One shaft carries the steering clutches of a crawler's gearbox. Everything is symmetrical about its middle, the datum. A gear with a 40 mm bore and a slot for a 6 × 6 × 14 key sits within ±8 mm; it goes on from one end and must stay put. It drives a pinion on each side through dogs, not through the shaft. The pinions' 40.05 mm bores begin at 16 mm, with a 45 mm recess inside that, and they slide outward 13 mm. In a turn a pinion stands still while the shaft runs at up to 1,450 r/min. Its spring presses a 2 mm washer, bore 30 mm, against a 25 × 35 × 1 shim at 128 mm; the washer must turn freely. NJ205 bearings, bore 25 mm, follow from 129 to 144 mm. Worst tooth loads, when a track jams, nearly all one way: 11.3 kN at the gear, 30 kN at one pinion, 29.5 mm out. It runs in oil; 200 a year.

The drive goes from gear to pinion by the dogs, so bending sizes this shaft, not torque. A shallow keyway is enough to carry the shaft round.

The body is 39.97 mm, ground, as the pinions turn and slide on it. A 44 mm collar, 3 mm long, stops the gear on one side and a wire snap ring on the other; the collar hides in the pinion's 45 mm recess. The ring's 37.5 mm groove is the critical section. In a jam the nearer bearing takes 11.3 / 2 + 30 × 166 / 273 = 23.9 kN, and the moment at the groove is 23.9 × 127 − 30 × 20 = 2.4 kN m, so about 470 MPa in a rare overload. I round the groove's corners to 0.8 mm.

Toward each end a 29.7 mm step, 3 mm long, carries the washer. It is longer than the washer is thick, so the shim is clamped against the step and the washer stays free. The journals are 25.02 mm, for a press fit.

It is turned from 16MnCr5, case hardened against wear and ground.

The model, in build123d:

```python
"""Steering shaft. The centre gear slides on between a collar and a snap ring; its key only takes the shaft round. The clutch pinions turn and slide on it."""

import math
from build123d import *

PRESS = 0.02
DOG_X = (8, 16)
STEER_THROW = 9.5
BRAKE_WEAR = 3.5


def polar(r, angle, centre=(0, 0)):
    return centre[0] + r * math.cos(math.radians(angle)), centre[1] + r * math.sin(math.radians(angle))


def heading(a, b):
    return math.degrees(math.atan2(b[1] - a[1], b[0] - a[0]))


BEARINGS = {"6204": (20, 47, 14), "6205": (25, 52, 15), "6205RS": (25, 52, 15), "6206": (30, 62, 16), "61907": (35, 55, 10), "6208": (40, 80, 18), "6210": (50, 90, 20),
            "NJ205": (25, 52, 15), "NU207": (35, 72, 17), "32008": (40, 68, 19), "22206": (30, 62, 20)}
KEY, SNAP_RING = (6, 14, 3.5), (37.5, 2.5)  # DIN 6885: side, length, depth in the shaft; DIN 7993 A40: groove, wire


def outline(points):
    """A polygon; a third number rounds that corner."""
    corners = []
    for before, here, after in zip(points[-1:] + points[:-1], points, points[1:] + points[:1]):
        p, r = Vector(*here[:2]), here[2] if len(here) > 2 else 0
        u, v = (Vector(*before[:2]) - p).normalized(), (Vector(*after[:2]) - p).normalized()
        half = math.radians(u.get_angle(v)) / 2
        corners.append((p + u * (r / math.tan(half)), p + (u + v).normalized() * (r / math.sin(half) - r), p + v * (r / math.tan(half))) if r else (p,))
    edges = []
    for corner, following in zip(corners, corners[1:] + corners[:1]):
        edges += [Edge.make_three_point_arc(*corner)] if len(corner) > 1 else []
        edges += [Edge.make_line(corner[-1], following[0])] if (corner[-1] - following[0]).length > 1e-6 else []
    face = Face(Wire(edges))
    return face if face.normal_at().Z > 0 else -face


def turns(circles):
    """A band laid anticlockwise round circles (u, v, r; negative where it is hollow): each with its first angle and its sweep."""
    ways = [heading(a, b) - math.degrees(math.acos((a[2] - b[2]) / math.dist(a[:2], b[:2]))) for a, b in zip(circles, circles[1:] + circles[:1])]
    return [(c, a, (b - a) % 360 if c[2] > 0 else -((a - b) % 360)) for c, a, b in zip(circles, ways[-1:] + ways[:-1], ways)]


def wrap(circles, more=0):
    """The face inside such a band, grown by more."""
    arcs = [[polar(c[2] + more, start + sweep * f, c) for f in (0, 0.5, 1)] for c, start, sweep in turns(circles)]
    return Face(Wire([e for a, b in zip(arcs, arcs[1:] + arcs[:1]) for e in (Edge.make_three_point_arc(*a), Edge.make_line(a[2], b[0]))]))


def steps(z, *rows, inside=False, edge=0.5):
    """Corners (r, z) of a stepped round from z on: rows of (diameter, end). Lead-in chamfers, but none on circlip grooves."""
    points, sign = [], -1 if inside else 1
    lengths = [row[1] - start for row, start in zip(rows, [z, *(row[1] for row in rows)])]
    for k, (d, end) in enumerate(rows):
        r = d / 2
        lead = [lengths[k] > 1.9 and (not 0 <= j < len(rows) or sign * (d - rows[j][0]) > 2.5 * edge and lengths[j] > 2.8) for j in (k - 1, k + 1)]
        points += [(r - sign * edge, z), (r, z + edge)] if lead[0] and edge else [(r, z)]
        points += [(r, end - edge), (r - sign * edge, end)] if lead[1] and edge else [(r, end)]
        z = end
    return points


def relieved(points, d, r):
    """The same with the corners of the reliefs of that diameter rounded."""
    return [(*p, r) if p[0] == d / 2 else p for p in points]


def section(outer, inner=None):
    """The half section of a round piece about z."""
    return Plane.XZ * outline(outer + (inner or [(0, outer[0][1]), (0, outer[-1][1])])[::-1])


CLUTCH_END = 116
STEERING_BEARING_X = CLUTCH_END + STEER_THROW + BRAKE_WEAR
STEERING_END = STEERING_BEARING_X + BEARINGS["NJ205"][2]
STEERING_D, STEERING_JOURNAL, SPRING_SEAT_X, SNAP_RING_X = 40, 25 + PRESS, STEERING_BEARING_X - 3, DOG_X[0] + 1.3
SEAT_BORE, SEAT_T, SEAT_PLAY, SEAT_STEP = 30, 2, 0.3, 3  # each spring seat turns free on a step of the shaft, so long, whose end takes the shim ring


def key_outline():
    """DIN 6885 form A."""
    return wrap([(way * (KEY[1] - KEY[0]) / 2, 0, KEY[0] / 2) for way in (-1, 1)])


body, half, (groove, wire) = STEERING_D - 0.03, DOG_X[0], SNAP_RING
step, step_end = SEAT_BORE - SEAT_PLAY, SPRING_SEAT_X + SEAT_T
shoulder = step_end - SEAT_STEP
with BuildPart() as shaft:
    revolve(section(relieved(steps(-STEERING_END, (STEERING_JOURNAL, -step_end), (step, -shoulder), (body, -half - 3), (STEERING_D + 4, -half), (body, SNAP_RING_X - wire / 2 - 0.1), (groove, SNAP_RING_X + wire / 2 + 0.1),
                                   (body, shoulder), (step, step_end), (STEERING_JOURNAL, STEERING_END)), groove, 0.8)), Axis.Z)
    extrude(Plane.YZ.offset(STEERING_D / 2 - KEY[2]) * Rot(0, 0, 90) * key_outline(), KEY[0], mode=Mode.SUBTRACT)

result = shaft.part
```
